- Brings the motor's rotation into the hollow reducer that rolls a robot's forearm.
- Reducer input: a ring Ø54 outside, with six M4 threads on Ø45 in its end face. That face is the datum. The reducer's fixed housing begins 7 mm ahead of it.
- Belt: HTD 5M, 12 wide, its middle 14.5 mm behind the datum. The motor's pulley has 36 teeth and a rim on its rear side; the ratio is 1:1 and the centres are 65 mm apart.
- A Ø25 shaft turns separately through the middle, and a circlip on it lies 27 mm behind the datum.
- Peak torque 5.5 N m, up to 2600 rpm, in a dry closed room.
- The belt must go on from behind with the part already mounted.
- Quantity: 300 a year.

Equal speed fixes 36 teeth and an outside diameter of 56.2. The belt pulls with only 5.5/0.0286 = 190 N, so aluminium 6061 will do. The blank is turned and the tooth gaps are milled.

The teeth are 13 wide for the 12 mm belt. Only the reducer side has a rim, Ø62, which leaves the rear open for hanging the belt. The motor pulley's rim guards the other edge.

A recess of Ø54, 3 deep, centres the pulley on the reducer's input and ends 4 mm short of the fixed housing. Six long M4 run through the whole body, and friction under them carries the torque without a key. Their heads stand on the rear face, about 2 mm clear of the circlip. The Ø32 bore leaves 3.5 mm round the separate shaft.

The part in CadQuery (millimetres):

```python
"""J4 pulley. z points forward, to the reducer; the datum, the end face of the reducer's input, lies at z = 192.5."""

from math import cos, pi, radians, sin, sqrt
import cadquery as cq

CLEARANCE = 4.5  # ISO 273
INPUT_D = 54
INPUT_R = 22.5
BORE_D = 32
EDGE = 0.3
BELT_PITCH = 5
BELT_LAND = 0.57
GAP_R, GAP_DEPTH, GAP_FLANK, GAP_TIP = 1.6, 2.2, 6, 0.5  # of the pulleys: a round floor, flanks that open by 6 degrees, rounded tips
BELT_TEETH = 36
J4_TEETH_U = 171.5
TEETH_W = 13
RIM_D = 62
J4_INPUT_U = 192.5


def pitch_radius(teeth):
    return teeth * BELT_PITCH / (2 * pi)


def pulley_d(teeth):
    return round(2 * (pitch_radius(teeth) - BELT_LAND), 1)


# The blank, with its square corners chamfered
rim_z = J4_TEETH_U + TEETH_W
top_z = J4_INPUT_U + 3
rim = (
    cq.Workplane("XY", origin=(0, 0, rim_z))
    .circle(RIM_D / 2)
    .extrude(top_z - rim_z)
    .edges("%CIRCLE")
    .chamfer(EDGE)
)
blank = (
    cq.Workplane("XY", origin=(0, 0, J4_TEETH_U))
    .circle(pulley_d(BELT_TEETH) / 2)
    .extrude(TEETH_W)
    .faces("<Z")
    .edges()
    .chamfer(EDGE)
    .union(rim)
    .faces(">Z")
    .workplane()
    .cboreHole(BORE_D, INPUT_D, top_z - J4_INPUT_U)
    .edges(cq.selectors.RadiusNthSelector(0))
    .chamfer(EDGE)
    .faces(">Z")
    .edges(cq.selectors.RadiusNthSelector(0))
    .chamfer(EDGE)
)

# Half a gap that lies on +x: the floor, both ends of the flank, the top of the tip
r = pulley_d(BELT_TEETH) / 2
floor = cq.Vector(r - GAP_DEPTH + GAP_R, 0)
way = cq.Vector(cos(radians(GAP_FLANK)), sin(radians(GAP_FLANK)))
across = cq.Vector(-way.y, way.x)
tip = floor + across * (GAP_R + GAP_TIP)
tip += way * (sqrt((r - GAP_TIP) ** 2 - tip.dot(across) ** 2) - tip.dot(way))
root = floor + across * GAP_R
neck = tip - across * GAP_TIP
top = tip.normalized() * r
bend = tip + (neck + top - tip * 2).normalized() * GAP_TIP

gap = (
    cq.Workplane("XY", origin=(0, 0, J4_TEETH_U))
    .moveTo(root.x, -root.y)
    .threePointArc((floor.x - GAP_R, 0), (root.x, root.y))
    .lineTo(neck.x, neck.y)
    .threePointArc((bend.x, bend.y), (top.x, top.y))
    .lineTo(top.x + 2, 0)
    .lineTo(top.x, -top.y)
    .threePointArc((bend.x, -bend.y), (neck.x, -neck.y))
    .close()
    .extrude(TEETH_W)
)
gaps = (
    cq.Workplane("XY")
    .polarArray(0, 180 / BELT_TEETH, 360, BELT_TEETH)
    .eachpoint(lambda place: gap.val().moved(place))
)

result = (
    blank.cut(gaps)
    .faces(">Z")
    .workplane(origin=(0, 0, top_z))
    .polarArray(INPUT_R, 0, 360, 6)
    .hole(CLEARANCE)
)
```
